- Steadies the top of a tensile tester's limit rod and ends its up and down motion.
- Datum: rod axis; x toward the column, y rear.
- Rod: 8 mm, over a metre long, guided closely at its foot. Two 12 mm retaining clips sit on it with 42 mm between their facing sides. It must move 14 mm each way before a clip meets this part. A sideways knock must not bend the rod at the clips' grooves.
- Column: aluminium side face at x 16, with two upright slots at y -21 and 47. They take M4 slot nuts and are 5.5 mm deep in all; the nut ends 5 mm below the face.
- Load: about 30 N along the rod, and knocks by hand.
- Visible, indoors. Quantity: 300 a year.

The rod's axis stands 16 mm off the column and needs an eye there, held so that it can't twist. The guide is a T in plan, milled from flat aluminium bar and painted: an eye on a short web, and an 82 mm foot that reaches both slots.

- **Hole:** 9 mm for the 8 mm rod. The half millimetre all round lets the rod tilt under a knock instead of bending at a groove. The 12 mm clips still overlap the hole's edge by 1.5 mm.
- **Height:** 42 - 2 × 14 = 14 mm, so each clip meets the guide after exactly the travel asked for.
- **Eye:** 18 mm across, which leaves a 4.5 mm wall.
- **Foot:** 5 mm thick. An M4 × 10 screw then ends flush with the slot nut; through a 4 mm foot it would strike the slot's floor.
- **Fillets:** 8.5 mm where web meets foot. On the front side that is the largest radius that still leaves the 7 mm screw head a flat seat.

The part in CadQuery (millimetres):

```python
"""Rod guide."""

import cadquery as cq

AXIS_X = -120
COLUMN_HALF = 64
COLUMN_FRONT = 7
COLUMN_BACK = 135
COLUMN_Y = (COLUMN_FRONT + COLUMN_BACK) / 2
SLOT_OFF = 34
LIMIT_X = -200
LIMIT_Y = 58
LIMIT_D = 8
GUIDE_H = 14
GUIDE_FOOT = 5
GUIDE_LONG = 82
GUIDE_EYE = 18
GUIDE_ROUND = 8.5
GUIDE_REACH = AXIS_X - COLUMN_HALF - LIMIT_X
GUIDE_HOLE = LIMIT_D + 1
CLEAR = {3: 3.4, 3.5: 3.9, 4: 4.5, 5: 5.5, 6: 6.6, 8: 9, 10: 11, 12: 13}  # ISO 273

GUIDE_HOLES = [(y, 0) for y in (-SLOT_OFF, SLOT_OFF)]

foot = cq.Workplane("XY", origin=(GUIDE_REACH - GUIDE_FOOT, COLUMN_Y - LIMIT_Y, 0)).box(
    GUIDE_FOOT, GUIDE_LONG, GUIDE_H, centered=(False, True, False)
)
arm = cq.Workplane("XY").box(GUIDE_REACH, GUIDE_EYE, GUIDE_H, centered=(False, True, False))
eye = cq.Workplane("XY").circle(GUIDE_EYE / 2).extrude(GUIDE_H)
bore = cq.Workplane("XY").circle(GUIDE_HOLE / 2).extrude(GUIDE_H)
screws = (
    cq.Workplane("YZ", origin=(GUIDE_REACH, COLUMN_Y - LIMIT_Y, GUIDE_H / 2))
    .pushPoints(GUIDE_HOLES)
    .circle(CLEAR[4] / 2)
    .extrude(-GUIDE_FOOT)
)

guide = (
    foot.union(arm)
    .edges("|Z")
    .edges(
        cq.selectors.BoxSelector(
            (GUIDE_REACH - GUIDE_FOOT - 1, -GUIDE_EYE / 2 - 1, 0),
            (GUIDE_REACH - GUIDE_FOOT + 1, GUIDE_EYE / 2 + 1, GUIDE_H),
        )
    )
    .fillet(GUIDE_ROUND)
    .union(eye)
    .cut(bore)
    .cut(screws)
)

result = guide
```
